This lever makes a breaker trip-free. The handle's link pushes on its middle. While a latch holds its tip, its pivot end turns the contact carrier; with the latch gone it swings free and the contacts open. Positions are from its pivot, with the handle OFF.
- Pivot: 2 mm steel pin in the carrier, between faces 3.25 mm apart.
- Link: 1.8 mm steel wire, parallel to the pivot, 8.15 mm below and 0.45 mm behind. It pushes with about 46 N and turns in the catch.
- Latch ledge: takes the tip, which lies 16.3 mm below and 8.8 mm behind (1.2 mm clear of the ledge in OFF), and bears about 12.5 N. It is greased plastic.
- The tip may land with only about 0.7 mm of hold on the ledge, so play matters.
- Forces are estimates, to be tested.
- 400,000 a year, from a mould without side cores.

Three points in one plane define the catch, so it is a flat lever, 3 mm thick, injection moulded in PA6-GF30 V0. The mould parts at half its thickness, and both bores run in the opening direction.

The bores are 2.12 and 1.92 mm, which leaves 0.06 mm a side round pin and wire. Looser eyes would eat into the 0.7 mm of hold at the tip. The wire presses its eye with 46 / (1.8 × 3) = 8.5 MPa. The rounded eyes leave at least 1.2 mm of plastic round each bore.

Between link and tip the lever is a cantilever under the ledge's force. It deepens from about 1.2 mm at the tip to 2.5 mm some 6.3 mm further in, in step with the moment. There the stress is 12.5 × 6.3 / (3 × 2.5²/6) = 25 MPa, and it is no higher toward the tip. From there to the pivot it is deeper still.

The model, in OpenSCAD:

```openscad
// Catch. The link pushes on its middle; while the latch holds its tip, its other end drives the carrier.

$fn = 96;

POLE = 27;
DRAFT = 0.5;
SIDE = POLE / 2;
PIN_D = 2;
RUNNING = 0.06;  // play a side in the short eyes
CATCH_EYE = [-8.15, -0.45];
CATCH_TIP = [-16.3, -8.8];
CATCH_T = 3;
LINK_D = 1.8;
EYE_R = 2.4;
eps = 0.001;

TIP_EDGE = [5, 3.8];  // from the tip to the inner corner
CORNER = CATCH_TIP + TIP_EDGE;
HEEL = [0.7, -2.25];
BACK = CATCH_EYE + [-1.2, 1.6];

module disc(r, centre = [0, 0]) {
    translate(centre) circle(r);
}

module prism(z0, z1) {
    translate([0, 0, z0]) linear_extrude(z1 - z0) children();
}

// A moulded prism of a convex outline: full size at z = 0, drafted toward both ends.
module slab(t, angle = DRAFT) {
    inset = t / 2 * tan(angle);
    hull() {
        prism(-eps / 2, eps / 2) children();
        prism(-t / 2, -t / 2 + eps) offset(delta = -inset) children();
        prism(t / 2 - eps, t / 2) offset(delta = -inset) children();
    }
}

difference() {
    union() {
        // the tip and the arm run into each other, and meet at the inner corner
        slab(CATCH_T) polygon([CATCH_TIP, CATCH_TIP + 1.6 * TIP_EDGE, BACK, CATCH_TIP + [-0.2, 1.6]]);
        slab(CATCH_T) polygon([CORNER - 0.2 * (HEEL - CORNER), HEEL, [0, 2.35], BACK]);
        slab(CATCH_T) disc(EYE_R);
        slab(CATCH_T) disc(2.2, CATCH_EYE);
    }
    prism(-SIDE, SIDE) disc(PIN_D / 2 + RUNNING);
    prism(-SIDE, SIDE) disc(LINK_D / 2 + RUNNING, CATCH_EYE);
}
```
